One long side of a welding wire feeder has to be closed for good, while its hood swings open from the same side. The feeder's chassis is a steel tray, 243 mm long, with ends that rise 142.8 mm above its underside, and its side edges lie in one plane; below the underside a skid continues in that plane for 40 mm. The hood hangs on a piano hinge, 220 mm long with leaves 10 mm wide, whose pin runs 13 mm inside that plane over the chassis's top edge, an 80 W gear motor warms the inside, and 200 are built a year for shops full of grinding dust.

The panel only covers and carries a light hood, so 1.21 mm DC01 is enough. It is cut by laser and bent once.

The wall lies flat on the chassis's side edges, where it is welded. It reaches 24 mm down over the skid, so the joint between chassis and skid is covered, and it runs 8 mm past the chassis's rear end.

At the top the sheet folds inward and ends 12.5 mm inside the side plane, just short of the hinge's pin. The fixed leaf lies on this fold and is welded to it. The fold also stiffens the long upper edge.

Ten slots of 68 × 9 mm let the motor's heat out, about 59 cm² in all. They are plain cuts, so some dust gets in. The two rearmost start 7 mm in front of the chassis's rear end; 8 mm further back they would cut across the edge that is welded there.

CAD program (build123d, mm):

```python
"""Feeder side. The chassis's underside lies at z = 58, its rear end at x = 325 and its side edges at y = 108."""

from build123d import *

X, Y, Z = Vector(1, 0, 0), Vector(0, 1, 0), Vector(0, 0, 1)
FEEDER_SPAN, FEEDER_Y, FEEDER_TOP = (325, 568), 108, 202
HOOD_LOW = 34
HOOD_SPLIT = 95
LOUVRES = [(366, 182), (366, 163), (485, 182), (485, 163), (380, 113), (380, 94), (380, 75), (505, 113), (505, 94), (505, 75)]


def slots(points, length, width, angle=0):
    with BuildSketch() as sketch:
        with Locations(*points):
            SlotOverall(length, width, rotation=angle)
    return sketch.sketch


def folded(points, t, radius=0):
    """The section of a sheet whose middle runs through the points, bent at an inside radius of one thickness unless another is given."""
    points, radius = [Vector(p) for p in points], radius or t
    ways = [(b - a).normalized() for a, b in zip(points, points[1:])]
    pairs = list(zip([ways[0], *ways], [*ways, ways[-1]]))
    mitres = [Z.cross(a + b) * (t / 2 / (1 + a.dot(b))) for a, b in pairs]
    left, right = [p + m for p, m in zip(points, mitres)], [p - m for p, m in zip(points, mitres)]
    with BuildSketch() as sketch:
        Polygon(*left, *right[::-1], align=None)
        for k, (a, b) in list(enumerate(pairs))[1:-1]:
            inner, outer = (left[k], right[k]) if a.cross(b).Z > 0 else (right[k], left[k])
            fillet(sketch.vertices().sort_by_distance(outer)[0], radius + t)
            fillet(sketch.vertices().sort_by_distance(inner)[0], radius)
    return sketch.sketch


def along_x(sketch, x0, x1, mode=Mode.ADD):
    """Extrudes a sketch drawn in (y, z)."""
    extrude(Plane.YZ.offset(x0) * sketch, x1 - x0, dir=X, mode=mode)


def along_y(sketch, y0, y1, mode=Mode.ADD):
    """Extrudes a sketch drawn in (x, z)."""
    extrude(Plane.XZ.offset(-y0) * sketch, y1 - y0, dir=Y, mode=mode)


HOOD_T = 1.21


def hood_half(side):
    """One side and its share of the top, into the part that is being built."""
    t = HOOD_T
    y, z = FEEDER_Y + t / 2, FEEDER_TOP - t / 2
    along_x(folded([(side * y, HOOD_LOW), (side * y, z), (HOOD_SPLIT + side * 0.5, z)], t), FEEDER_SPAN[0] - 8, FEEDER_SPAN[1])
    along_y(slots(LOUVRES, 68, 9), -2 * y, 2 * y, Mode.SUBTRACT)


with BuildPart() as panel:
    hood_half(1)

result = panel.part
```
